Where the elastic cord of an exercise band splits into the loop for its handle, a bell-shaped plastic collar hides the metal crimp, and this part closes the collar's open mouth. The mouth is 28.2 mm across and straight for its first 3 mm, then narrows slightly; the crimp begins 16 mm inside. Two strands of 6 mm cord leave through the part 13 mm apart and spread to the ends of a handle 108 mm long, stretching and sliding a little at each pull, and must not chafe; the part only has to stay in place and be pushed in by hand, 200,000 times a year.

Nothing pulls on this plug but the cord's friction, so a press fit in soft TPE is enough and saves any fastener.

Its rim is 28.8 mm across, 0.3 mm a side more than the mouth, and grips over the same 3 mm that are straight. Beyond that it narrows by 0.7 mm a side, which guides it in by hand and clears the tapering collar. The rim reaches 5 mm in, far short of the crimp.

The face is a disc 2 mm thick that stands 1.5 mm out of the mouth, with a slanted edge. Behind it the rim is a thin ring, 2.3 mm thick at the root and 1.4 mm at the tip, so it can give as it is squeezed.

Two 8 mm holes, 13 mm apart, leave 1 mm round each strand. The cord can thin and slide, and 5 mm of material remains between the holes, or 3.4 mm at the disc's faces. But the room alone doesn't keep the cord from chafing: drawn tight toward the handle's ends, about 90 mm away, the strands lean out by up to 30° and bear on the holes' outer edges, which would rub them at each pull if they were square. So the edges of both holes are rounded to a radius of 0.8 mm, on both faces of the disc, which leaves 0.4 mm of its thickness straight.

The part in OpenSCAD (millimetres):

```openscad
// Bell plug.

$fn = 96;

BAND_D = 6;
BELL_D = 33;
BELL_WALL = 2;
LAND = 3;
SQUEEZE = 0.3;
EDGE_R = 0.8;  // the cord bears on the holes' edges

r = BELL_D / 2 - BELL_WALL - 0.4 + SQUEEZE;
disc_bottom = -1.5;
disc_top = 0.5;
hole_spacing = 13;
eps = 0.01;

module body() {
    rotate_extrude()
        polygon([
            [0, disc_bottom], [r - 1, disc_bottom], [r, 0], [r, LAND],
            [r - 0.7, 5], [r - 2.1, 5], [r - 2.3, disc_top], [0, disc_top]
        ]);
}

// Band hole, its edges rounded on both faces of the disc
module band_hole() {
    hole_r = (BAND_D + 2) / 2;
    arc_x = hole_r + EDGE_R;
    rotate_extrude()
        polygon(concat(
            [[0, disc_bottom - eps], [arc_x, disc_bottom - eps]],
            [for (i = [0:24]) let (a = 270 - i * 90 / 24)
                [arc_x + EDGE_R * cos(a), disc_bottom + EDGE_R + EDGE_R * sin(a)]],
            [for (i = [0:24]) let (a = 180 - i * 90 / 24)
                [arc_x + EDGE_R * cos(a), disc_top - EDGE_R + EDGE_R * sin(a)]],
            [[arc_x, disc_top + eps], [0, disc_top + eps]]
        ));
}

difference() {
    body();
    for (x = [-hole_spacing / 2, hole_spacing / 2])
        translate([x, 0, 0])
            band_hole();
}
```
